A worm gearbox rides beside an aluminium ram and turns a shaft that runs along it. This bracket holds the gearbox against its own torque.

Datum: ram's centreline, and its underside (width, height in mm).
- Shaft axis: (-121.9, 78). A 36 mm washer on the shaft's end must turn freely, and so must the gearbox's 40 mm hub, which stands 2 mm out of the gearbox face.
- Gearbox face: four M8 threads at (-81.0, 148.5), (-144.5, 156.3), (-157.6, 50.1) and (-94.0, 42.3), 18 mm deep.
- Foot plate to weld to: top at height 72.7, from -12 to 56.
- A rack between them rises to height 84. A guide rail on the ram's flank reaches out to -75.5.
- Torque: 75 Nm steady, 180 Nm peak, reversing.
- 40 a year.

Gearbox face and foot allow one flat plate, so I cut it by laser from 9.53 mm S235 and weld it upright on the foot.

Its outline follows the obstacles. Around the gearbox face its corners stand 14 mm out from the screws' centres, both in width and in height. From there it bridges the rack at height 90, 6 mm above it, and its inner edge passes the guide rail with 4.5 mm to spare. A sloping upper edge brings it down to the foot.

The narrowest place is beside the foot, about 34 mm deep. There 180 Nm on a section modulus of 1,890 mm3 gives about 95 MPa, well under yield. Each gearbox screw sees roughly 720 N.

A 46 mm hole leaves 5 mm all round the turning washer and 3 mm round the hub. The corners are rounded to 5 mm, except those at the sole, which stay sharp for the weld.

CAD program (CadQuery, mm):

```python
"""Torque bracket."""

import cadquery as cq

MEDIUM = 9.53
THICK = 12.7
STOUT = 15.88
CLEAR = {4: 4.5, 5: 5.5, 6: 6.6, 8: 9, 10: 11, 12: 13.5}  # ISO 273, medium
RACK_SIDE = 24
DOG_X = 44
RAM_W = 120
RAM_H = 60
WRIST_Z = 78
WRIST_BOX_Y = 1115
WORM_TILT = 7
WORM_BOLTS = [(32, 75), (-32, 75), (-32, -32), (32, -32)]
SMALL_BLOCK_H = 36.5
SUPPORT_OUT = STOUT + MEDIUM  # from the ram's flank out to the base of the shaft's other bearing, which stands on two plates, one upon the other
WRIST_X = -RAM_W / 2 - SUPPORT_OUT - SMALL_BLOCK_H
TORQUE_X = DOG_X / 2
TORQUE_FOOT = (68, 56)
RIGHT = (1, 0, 0)
NEAR = (0, -1, 0)


def point(frame, x=0, y=0, z=0):
    return (frame * cq.Location((x, y, z))).toTuple()[0]


WORM_ON_RAM = cq.Location(cq.Plane((WRIST_X, WRIST_BOX_Y, WRIST_Z), RIGHT, NEAR)) * cq.Location((0, 0, 0), (0, 0, 1), -WORM_TILT)

TORQUE_HOLES = [tuple(point(WORM_ON_RAM, *p)[::2]) for p in WORM_BOLTS]

left, right, sole, bridge, rim = TORQUE_X - TORQUE_FOOT[0] / 2, TORQUE_X + TORQUE_FOOT[0] / 2, RAM_H + THICK, RAM_H + RACK_SIDE + 6, 14
ears = [(x + i * rim, z + j * rim) for (x, z), (i, j) in zip(TORQUE_HOLES, ((1, 1), (-1, 1), (-1, -1), (1, -1)))]

result = (
    cq.Workplane("XY")
    .polyline([(left, sole), (right, sole), (right, bridge), *ears, (ears[3][0], bridge), (left, bridge)])
    .close()
    .extrude(MEDIUM)
    .edges("|Z")
    .filter(lambda e: abs(e.Center().y - sole) > 1)
    .fillet(5)
    .faces(">Z")
    .workplane(origin=(0, 0, 0))
    .pushPoints(TORQUE_HOLES)
    .hole(CLEAR[8])
    .pushPoints([(WRIST_X, WRIST_Z)])
    .hole(46)
)
```
